One of two crossed levers in pliers for internal retaining rings. Datum: pivot centre; +x to the handle; y = 0 is the shut tool's centre line; z = 0 the joint's mid-plane. Jaw at −y, handle at +y.

- Opposing arm: fills z < 0 within 8 mm of the pivot and turns 24°. Shut, its land lies on y = 0 from x = 13.5 to 17. Open, its stop edge runs radially at −86°.
- Rivet: 4.5 mm tail, flared at 90° to 6.3 mm, flush at z = 4.5.
- Coil spring: 4 mm across, seat centred at (15.8, 4.8).
- Ring: eyes from 2.0 mm, 2 mm thick; 240 N acts 1 mm from the tip, which ends at (−50, −1.1). Oily rings (friction 0.1) must stay on.
- Hand: 400 N at x = 80 against the shut land.
- Moulded grip: occupies y = 7 to 22 at x = 52, and 17 to 31 at x = 92.
- Leaf springs: one held in each grip, 0.3 mm thick and 4 mm wide. Shut, this arm's leaf runs between the handles from about (45, 9.7) to (20, 0.2) and must lie free there.
- 20,000 a year.

The ring's eye limits the pin to 1.8 mm, so the steel must be strong: 42CrMo4, drop forged, machined, hardened to about 48 HRC and ground where it fits. The pin is straight for about 2.3 mm, then thickens; its worst stress is 240 × 2.5 / 0.88 = 680 MPa. It leans 7° inward, so after the arm's 12° share of the opening it splays only 5°, under the 5.7° at which an oily ring slides.

The lap is a 4.5 mm thick, 16 mm disc. Its jaw side carries a heel at −86° that stops the opening, with a small relief at its root to keep the stop face flat. A land on y = 0 takes the hard squeeze.

A 5 mm drilled pocket seats the coil, its axis tilted 6° so that it lines up with the opposite seat at half stroke.

The handle core is a tapering arc with forging draft and three barbs on each face to hold the grip.

CAD program (CadQuery, mm):

```python
"""Lower arm."""

import cadquery as cq
from math import cos, hypot, radians, sin, sqrt

OPENING = 24  # set a little wide, so that the pins reach the eyes of a free 60 mm ring
HEAD_T, HEAD_FRONT, HEAD_REAR = 9, -15, 20
FLANK_R = 9.6  # both flanks are crowned about the tool's long axis
DISC_R, DISC_GAP = 8, 0.15
JAW_Y, SHOULDER_X, SHOULDER_Y = 0.2, 10, 0.3
STOP_FROM, STOP_TO = 13.5, 17  # closing ends where these lands of the shoulders meet, which spares lap and noses
LAP_ANGLE = 62
HEEL_ANGLE = 180 - LAP_ANGLE - OPENING  # opening ends where the lower lap's heel meets the upper shoulder
CORNER_R = 0.5  # square corners in the joint would crack in the quench
CONE_END_X, CONE_LEAN = -45, 5
CONE_D, CONE_END_D, CONE_L, STEP_L = 7.3, 3, 32, 1
TIP_L, NECK_D, NECK_R, PIN_R = 5, 2.5, 3, 0.3
PIN_D, PIN_L = 1.8, 2.5  # the taper ends in the straight pin of DIN 5256 C, for the 2 and 2.5 mm eyes of DIN 472 rings
PIN_LEAN = 7  # set inward, so that an oily ring stays on at any opening
TAIL_D = 4.5
SET_HEAD_D = 6.3
COIL_X = 14.5
COIL_D = 4
COIL_FITTED = 16
POCKET_D, POCKET_L, DRILL_POINT = 5, 6, 0.3
RELIEF = [(STOP_TO, 0), (18, 1.3), (45, 9.3)]  # room for the leaves between the shut arms
TANG_CENTRE, TANG_R, TANG_FROM, TANG_TO, TANG_STEPS = (100, -150), 169, 111.5, 84, 11
TANG_W = 6.1
TANG_T = 8.4
TANG_TAPER = 0.8
BARB_AT, BARB_SPAN, BARBS = 104, 7, 3
BARB_L, BARB_W, BARB_H, BARB_ROOT, BARB_CREST = 6, 3, 0.5, 0.4, 0.5
TANG_SHAPE = [(0, 0), (0.09, 0.9), (0.05, 1.05), (0.05, 1), (0.95, 1), (0.95, 1.05), (0.91, 0.9), (1, 0)]  # forging draft
SHOULDER_ROWS = [(18, -2, 8, 11.5, 11.5), (20, -1, 13.5, 9, TANG_T), (24, 0.9, 21, 8.5, TANG_T), (31, 4.2, 28.5, 11, TANG_T)]
END_ROW = (124, 17.5, 124.5, 20.5, 5)


def polar(length, angle):
    return cq.Vector(length * cos(radians(angle)), length * sin(radians(angle)), 0)


def bow(angle, out=0):
    """A point so far outside the tang's inner edge."""
    return polar(TANG_R + out, angle) + cq.Vector(*TANG_CENTRE)


def bow_row(share):
    angle, taper = TANG_FROM + share * (TANG_TO - TANG_FROM), share * TANG_TAPER
    inner, outer = bow(angle), bow(angle, TANG_W - taper)
    return inner.x, inner.y, outer.x, outer.y, TANG_T - taper


TANG_ROWS = [*SHOULDER_ROWS, *[bow_row(k / TANG_STEPS) for k in range(TANG_STEPS + 1)], END_ROW]
CONE_END = cq.Vector(CONE_END_X, -JAW_Y, 0) - polar(CONE_END_D / 2, 90 - CONE_LEAN)
NOSE = cq.Plane(CONE_END + polar(CONE_L, -CONE_LEAN), xDir=(0, 0, 1), normal=polar(-1, -CONE_LEAN))
TIP = cq.Plane(CONE_END, xDir=(0, 0, 1), normal=polar(-1, -PIN_LEAN))
POCKET_LEAN = OPENING / 4  # the pockets are in line at half stroke
COIL_END = polar(COIL_X, -OPENING / 2) + polar(COIL_FITTED / 2, 90 - OPENING / 2)
COIL_SINK = DRILL_POINT * (POCKET_D - COIL_D) - COIL_D / 2 * sin(radians(POCKET_LEAN))  # the coil's rim sits in the drill's cone
POCKET = cq.Plane(COIL_END + polar(-COIL_SINK, 90 - POCKET_LEAN), xDir=(0, 0, 1), normal=polar(-1, 90 - POCKET_LEAN))


def lofted(rows, shape):
    """A smooth body along the rows, whose corners are rounded off."""
    for _ in range(2):
        cuts = [[p + (q - p) * t for p, q in zip(a, b)] for a, b in zip(rows, rows[1:]) for t in (0.25, 0.75)]
        rows = [rows[0], *cuts[1:-1], rows[-1]]
    sections = []
    for x0, y0, x1, y1, height in rows:
        inner, outer, up = cq.Vector(x0, y0, 0), cq.Vector(x1, y1, 0), cq.Vector(0, 0, height / 2)
        halves = [[inner + (outer - inner) * u + up * (side * v) for u, v in shape[::side]] for side in (1, -1)]
        sections.append(cq.Wire.assembleEdges([cq.Edge.makeBezier(half) for half in halves]))
    return cq.Solid.makeLoft(sections)


def lap(heel, height):
    """Jaw block, disc and shoulder, drawn along the pivot."""
    jaw_angle = HEEL_ANGLE if heel else LAP_ANGLE
    x0, y0, x1, y1, _ = SHOULDER_ROWS[0]
    rear = [(x0 + (x1 - x0) * (y - y0) / (y1 - y0), y) for y in (0, FLANK_R)]
    jaw_root = (-sqrt(DISC_R**2 - JAW_Y**2), -JAW_Y)
    shoulder_root = (sqrt(DISC_R**2 - SHOULDER_Y**2), SHOULDER_Y)
    body = (
        cq.Workplane("XY")
        .polyline([
            jaw_root,
            (HEAD_FRONT, -JAW_Y),
            (HEAD_FRONT, -FLANK_R),
            polar(-FLANK_R / sin(radians(jaw_angle)), jaw_angle),
            polar(-DISC_R, jaw_angle),
        ])
        .threePointArc(polar(DISC_R, -45), shoulder_root)
        .polyline(
            [
                (SHOULDER_X, SHOULDER_Y),
                (STOP_FROM, 0),
                *rear,
                polar(FLANK_R / sin(radians(LAP_ANGLE)), LAP_ANGLE),
                polar(DISC_R, LAP_ANGLE),
            ],
            includeCurrent=True,
        )
        .threePointArc(polar(DISC_R, 135), jaw_root)
        .close()
        .extrude(height)
    )
    corners = (
        body.edges("|Z")
        .filter(lambda e: abs(hypot(e.Center().x, e.Center().y) - DISC_R) < 0.01)
        .sort(lambda e: e.Center().y)
    )
    body = (corners[1:] if heel else corners).fillet(CORNER_R)
    if heel:  # a relief keeps the stop face flat to its root
        centre = polar(-DISC_R, HEEL_ANGLE) + polar(CORNER_R, HEEL_ANGLE - 90)
        body = body.cut(cq.Workplane("XY", origin=centre.toTuple()).circle(CORNER_R).extrude(height))
    return body


def turned(half, base):
    """The round body on a plane whose half section has x along the axis and y as its radius."""
    return cq.Workplane(cq.Plane(base.origin, base.zDir, base.yDir)).placeSketch(half).revolve(360, (0, 0, 0), (1, 0, 0))


def cone_profile():
    return cq.Sketch().polygon(
        [(0, 0), (CONE_L + STEP_L, 0), (CONE_L + STEP_L, PIN_D / 2), (CONE_L, CONE_END_D / 2), (0, CONE_D / 2), (0, 0)]
    )


def tip_profile():
    half = cq.Sketch().polygon(
        [(0, 0), (TIP_L, 0), (TIP_L, PIN_D / 2), (TIP_L - PIN_L, PIN_D / 2), (0, NECK_D / 2), (0, 0)]
    )
    for x, radius in ((TIP_L, PIN_R), (TIP_L - PIN_L, NECK_R)):
        half = half.reset().vertices(cq.selectors.NearestToPointSelector((x, PIN_D / 2, 0))).fillet(radius)
    return half.reset()


def pocket_profile():
    return cq.Sketch().polygon(
        [(-DRILL_POINT * POCKET_D, 0), (POCKET_L, 0), (POCKET_L, POCKET_D / 2), (0, POCKET_D / 2), (-DRILL_POINT * POCKET_D, 0)]
    )


def tang():
    """As forged: the sleeve rides up the barbs on both faces, and their steep fronts keep it on."""
    barb = (
        cq.Workplane("XY", origin=(0, 0, TANG_T / 2 - BARB_ROOT))
        .rect(BARB_W, BARB_L)
        .workplane(offset=BARB_ROOT + BARB_H)
        .center(0, BARB_L / 2 - BARB_CREST)
        .rect(BARB_W - BARB_CREST, BARB_CREST)
        .loft()
    )
    pair = barb.union(barb.mirror("XY")).val()
    barbs = (
        cq.Workplane("XY", origin=(*TANG_CENTRE, 0))
        .polarArray(TANG_R + TANG_W / 2, BARB_AT, BARB_SPAN, BARBS)
        .eachpoint(lambda loc: pair.moved(loc), True)
    )
    return cq.Workplane(obj=lofted(TANG_ROWS, TANG_SHAPE)).union(barbs)


relief = (
    cq.Workplane("XY")
    .polyline([(0, 0), (0, -FLANK_R), (RELIEF[-1][0], -FLANK_R), *RELIEF[::-1]])
    .close()
    .extrude(HEAD_T, both=True)
)

# the blocks stand round the other arm's disc
lower_blocks = lap(heel=False, height=-HEAD_T / 2).cut(
    cq.Workplane("XY").circle(DISC_R + DISC_GAP).extrude(-HEAD_T / 2)
)

# flat faces and crowned flanks
front = cq.Workplane("YZ", origin=(HEAD_FRONT, 0, 0))
head = (
    front.rect(4 * FLANK_R, HEAD_T)
    .extrude(HEAD_REAR - HEAD_FRONT)
    .intersect(cq.Workplane("YZ", origin=(HEAD_FRONT, 0, 0)).circle(FLANK_R).extrude(HEAD_REAR - HEAD_FRONT))
)
around_head = (
    cq.Workplane("YZ", origin=(HEAD_FRONT, 0, 0))
    .circle(2 * FLANK_R)
    .extrude(HEAD_REAR - HEAD_FRONT)
    .cut(head)
)

arm = (
    tang()
    .cut(relief)
    .union(lap(heel=True, height=HEAD_T / 2))
    .union(lower_blocks)
    .cut(around_head)
    .cut(cq.Workplane(NOSE).rect(4 * FLANK_R, 4 * FLANK_R).extrude(HEAD_T))
    .union(turned(cone_profile(), NOSE))
    .union(turned(tip_profile(), TIP))
    .cut(turned(pocket_profile(), POCKET))  # drilled for the coil
)

result = arm.copyWorkplane(cq.Workplane("XY", origin=(0, 0, HEAD_T / 2))).cskHole(TAIL_D, SET_HEAD_D, 90)
```
